Drives a rubber track on a slope mower, one each side, 1,200 a year.

- Track: 60 mm pitch, belt 12 mm thick with its cords at mid-thickness. The pockets are 18 mm wide and 13 mm deep, closed by a rib on the belt's outer face, and taper from 28 mm long at the belt's inner face to 18 mm at the floor. A cross of two 16 x 3 mm slits goes through each floor.
- The guide horns leave 37 mm free, centred on the track.
- Speed: 2.7 km/h at 75 rpm.
- Torque: 61 N m steady, 150 N m peak. The track wraps only 67° of the part.
- Shaft: 25 mm with an 8 x 7 x 50 mm key. Its shoulder is 30 mm inboard of the track's centre and its end 23 mm outboard. An M10 end bolt with a 32 mm washer holds the part against the shoulder.
- Mud and grass get between track and part and must find a way out.

The speeds fix the tooth count: 45 m/min at 75 rpm is 600 mm a turn, or ten pitches. The belt's cords run at 600 / 2π = 95.5 mm radius, so the rim on which the belt lies is 6 mm less, 89.5 mm.

With 67° of wrap, one tooth may carry the whole 1,570 N. The teeth are 12 mm high, 14 mm wide and 22 mm long at the rim, so a pull at the tip bends them with about 17 MPa. They taper to 14 mm and so enter the pockets freely.

I sand cast it in ductile iron, with 2° of draft from the middle plane and 2 mm fillets at the teeth. The rim is 28 mm wide, between the horns. The teeth reach to 1 mm from the pockets' floors and press the mud out through the slits; what lies on the rim leaves past its edges. Four windows in the 10 mm web let out only the mud that gets inside the rim.

The 48 mm hub is 54 mm long, 1 mm past the shaft's end, so that the washer clamps it. Hub ends, bore and keyway are machined. At peak torque the key presses with 12,000 / (42 x 3) = 95 MPa.

The part in CadQuery (millimetres):

```python
"""Sprocket."""

import math
import cadquery as cq

LEAD_IN = 0.5
LINK_PITCH = 60
BELT_T = 12
DRAFT = 2
TEETH = 10
SPROCKET_R = round(TEETH * LINK_PITCH / math.tau - BELT_T / 2, 1)  # the rim on which the belt lies
SPROCKET_W, SPROCKET_RIM, SPROCKET_WEB = 28, 10, 10
SPROCKET_HUB_D, SPROCKET_HUB_IN, SPROCKET_HUB_OUT = 48, 30, 24  # the hub's ends, from the teeth
SPROCKET_HUB_W = SPROCKET_HUB_IN + SPROCKET_HUB_OUT
TOOTH_H, TOOTH_FOOT, TOOTH_TIP, TOOTH_W, TOOTH_ROOT_R = 12, 24, 14, 14, 2
WINDOWS, WINDOW_IN, WINDOW_OUT, SPOKE_W, WINDOW_R = 4, 32, 72, 18, 9
SHAFT_D = 25
KEYS = {25: (8, 7, 50, 4, 3.3), 17: (5, 5, 16, 3, 2.3)}  # DIN 6885 by shaft: wide, high, long, depth in shaft, depth in hub


def rounded(corners):
    """A polygon, anticlockwise; a corner (x, y, r) is rounded."""
    points = [c[:2] for c in corners]
    shape = cq.Sketch().polygon([*points, points[0]])
    for c in corners:
        if len(c) > 2:
            shape = shape.vertices(cq.selectors.NearestToPointSelector((*c[:2], 0))).fillet(c[2]).reset()
    return shape


def keyway(shaft):
    """A hub's bore with its keyway toward +x."""
    wide, *_, deep = KEYS[shaft]
    reach = shaft / 2 + deep
    return cq.Sketch().circle(shaft / 2).push([(reach / 2, 0)]).rect(reach, wide).reset().clean()


def cast_disc(hub_r, hub_low, hub_high, web_half, rim_r, rim_half, tread_r):
    """Half the section of a cast wheel without its bore, drafted from the middle plane."""
    slope = math.tan(math.radians(DRAFT))
    web = [(tread_r - slope * rim_half, rim_half, 2), (rim_r + slope * (rim_half - web_half), rim_half, 2), (rim_r, web_half, 4), (hub_r, web_half, 4)]
    low, high = ([*web, (hub_r - slope * (end - web_half), end), (0, end)] for end in (hub_low, hub_high))
    return rounded([*[(c[0], -c[1], *c[2:]) for c in low[::-1]], (tread_r, 0), *high])


def sprocket_window(grow):
    corner = SPOKE_W / 2 - grow
    return (
        cq.Sketch()
        .circle(WINDOW_OUT + grow)
        .circle(WINDOW_IN - grow, mode="s")
        .push([(corner + WINDOW_OUT, corner + WINDOW_OUT)])
        .rect(2 * WINDOW_OUT, 2 * WINDOW_OUT, mode="i")
        .reset()
        .vertices()
        .fillet(WINDOW_R + grow)
        .reset()
    )


def sprocket_tooth(less):
    root, tip = SPROCKET_R - 3, SPROCKET_R + TOOTH_H
    return cq.Sketch().polygon([
        (root, less - TOOTH_FOOT / 2),
        (tip - less, less - TOOTH_TIP / 2),
        (tip - less, TOOTH_TIP / 2 - less),
        (root, TOOTH_FOOT / 2 - less),
        (root, less - TOOTH_FOOT / 2),
    ])


def drafted(section, half):
    """A solid through a section at the middle plane and at both ends."""
    slope = math.tan(math.radians(DRAFT))
    sections = [section(slope * abs(z)).moved(cq.Location((0, 0, z))) for z in (-half, 0, half)]
    return cq.Workplane("XY").placeSketch(*sections).loft(ruled=True).val()


def around(shape, count):
    return cq.Workplane("XY").polarArray(0, 0, 360, count).eachpoint(lambda loc: shape.moved(loc))


def at_tooth_root(edge):
    c = edge.Center()
    return abs(math.hypot(c.x, c.y) - SPROCKET_R) < 2 and 0.1 < abs(c.z) < TOOTH_W / 2 + 0.1


def sprocket_casting(stock=0):
    tooth = drafted(sprocket_tooth, TOOTH_W / 2)
    window = drafted(sprocket_window, SPROCKET_WEB / 2 + 1)
    disc = cast_disc(SPROCKET_HUB_D / 2, SPROCKET_HUB_IN + stock, SPROCKET_HUB_OUT + stock, SPROCKET_WEB / 2, SPROCKET_R - SPROCKET_RIM, SPROCKET_W / 2, SPROCKET_R)
    return (
        cq.Workplane("XZ")
        .placeSketch(disc)
        .revolve(360, (0, 0), (0, 1))
        .union(around(tooth, TEETH))
        .edges()
        .filter(at_tooth_root)
        .fillet(TOOTH_ROOT_R)
        .cut(around(window, WINDOWS))
    )


sprocket = (
    sprocket_casting()
    .faces(">Z")
    .workplane(origin=(0, 0, 0))
    .hole(SHAFT_D)
    .edges("%CIRCLE")
    .filter(lambda e: abs(e.radius() - SHAFT_D / 2) < 0.01)
    .chamfer(LEAD_IN)
    .cut(cq.Workplane("XY").placeSketch(keyway(SHAFT_D)).extrude(SPROCKET_HUB_W, both=True))
)

result = sprocket
```
